Eight of these screws hold the two end caps on an air cylinder's aluminium barrel, and each also gives the customer an M8 mounting thread that takes a bolt 16 mm deep from the cap's outer face. From that face, a 12 mm bore runs down 25 mm to the seat, then an 8.4 mm hole passes 6 mm of die-cast aluminium to an M8 thread in the barrel, 18 mm deep. The screw is tightened from outside to 10 N·m, with medium thread locker in the barrel's thread, carries a quarter of the 2.9 kN end force at proof pressure and of the cylinder's 1,963 N thrust, and works indoors; 96,000 are needed a year.

A screw with a thread inside its head suits cold heading at 96,000 a year. The blank is 23MnB4, with its outer thread rolled and the head drilled and tapped, then hardened to class 8.8 and zinc plated.

The head is 11.5 × 24.7 mm, so it stays 0.3 mm below the mounting face. Its hexagon socket is 8.1 mm across flats and 4 mm deep: an M8 bolt passes through it to the thread below. That thread runs to 19 mm from the head's top, so the tap's lead lies beyond the bolt's 16 mm.

The 21 mm shank crosses the 6 mm of cap and enters the barrel by 15 mm. The thread locker there guards against the piston's hammering, and against a mounting bolt taking the screw out with it when it is undone.

At 10 N·m the screw pulls about 6.8 kN. The ring under the head is 48 mm², which puts 140 MPa on the casting.

CAD program (CadQuery, mm):

```python
"""Cap screw."""

from math import cos, radians, tan
import cadquery as cq

MOUNT_D = 8
MOUNT_DEPTH = 19
EDGE = 0.3
DRILL_POINT = 140
CHANNEL_D = 6.8
HEAD_D, HEAD_L, SOCKET_AF, SOCKET_DEPTH = 11.5, 24.7, 8.1, 4
SHANK_L, SHANK_BLANK_D, SHANK_PLAIN, SHANK_POINT, MOUNT_DRILL_DEPTH = 21, 7.19, 2.5, 1, 21


def point_length(d):
    """Length of a drill's point."""
    return d / 2 / tan(radians(DRILL_POINT / 2))


def turned(*outline):
    """A solid of revolution about z, from its outline of (radius, z)."""
    return cq.Workplane("XZ").polyline(outline).close().revolve(360, (0, 0, 0), (0, 1, 0))


def make_cap_screw():
    """The head stands on z = 0."""
    r, bottom = HEAD_D / 2, HEAD_L - MOUNT_DRILL_DEPTH
    screw = turned((0, HEAD_L), (r - EDGE, HEAD_L), (r, HEAD_L - EDGE), (r, 0), (SHANK_BLANK_D / 2 + EDGE, 0), (SHANK_BLANK_D / 2, -EDGE),
                   (SHANK_BLANK_D / 2, -SHANK_PLAIN), (MOUNT_D / 2, -SHANK_PLAIN), (MOUNT_D / 2, SHANK_POINT - SHANK_L),
                   (MOUNT_D / 2 - SHANK_POINT, -SHANK_L), (0, -SHANK_L))
    socket = (
        cq.Workplane("XY", origin=(0, 0, HEAD_L))
        .polygon(6, SOCKET_AF / cos(radians(30)))
        .extrude(-SOCKET_DEPTH)
    )
    bore = turned((0, HEAD_L), (MOUNT_D / 2, HEAD_L), (MOUNT_D / 2, HEAD_L - MOUNT_DEPTH), (CHANNEL_D / 2, HEAD_L - MOUNT_DEPTH),
                  (CHANNEL_D / 2, bottom), (0, bottom - point_length(CHANNEL_D)))
    return screw.cut(socket).cut(bore)


result = make_cap_screw()
```
